Make the sliding surface for a loose steel pin, 10 mm in diameter, that operators push in and pull out by hand each time a unit is hung or removed. The pin's head is 16 mm across and 3 mm thick and should finish flush.

The part sits in a stainless bush. From the bush's lower end, the bore is 22 mm in diameter for 36 mm, then narrows to 21 mm for the last 1.5 mm to the top. The part enters from below. The pin enters from the top and must stand square enough to find a 10 mm hole just below the bush. It may push sideways with 100 N. No grease is allowed near the chamber. Room temperature, 400 a year.

Without grease, a steel pin in a stainless bore can gall, so the liner is acetal, which slides dry. It is turned from bar; 400 a year would not pay for a mould.

The body is 22.1 mm in diameter, 0.1 mm over the bore, and presses in from below with a 0.5 mm chamfer to start it. At the top it steps down to 20.9 mm. The shoulder meets the bush's lip, so pulling the pin cannot draw the liner out.

The bore is turned to 10.2 mm, and pressing the liner in closes it to about 10.1 mm. Below the head recess it guides the pin over 34.5 mm, so 0.1 mm of play lets the pin lean by only about 0.2°. The 17 mm recess, 3 mm deep, takes the head flush with 0.5 mm to spare all round.

Sideways, 100 N over 10 x 34.5 mm is 0.3 MPa, which acetal carries easily.

The part in CadQuery (millimetres):

```python
"""Bush liner, top up. z = 0 is at the bush's outer shoulder, 7.5 mm above the bush's lower end."""

import cadquery as cq

BUSH_H = 30
BUSH_SPIGOT = 7.5
BUSH_BORE = 22
LINER_GRIP = 0.1
BUSH_LIP = (21, 1.5)  # bore and depth of the lip that keeps the liner in
LINER_BORE, LINER_RECESS = 10.2, (17, 3)  # for the loose pin and its head

liner = (
    cq.Workplane("XY", origin=(0, 0, -BUSH_SPIGOT))
    .circle((BUSH_BORE + LINER_GRIP) / 2)
    .extrude(BUSH_SPIGOT + BUSH_H - BUSH_LIP[1])
    .faces("<Z")
    .edges()
    .chamfer(0.5)
)
lip = cq.Workplane("XY").circle((BUSH_LIP[0] - LINER_GRIP) / 2).extrude(BUSH_H)

result = (
    liner.union(lip)
    .faces(">Z")
    .workplane(origin=(0, 0, BUSH_H))
    .cboreHole(LINER_BORE, *LINER_RECESS)
)
```
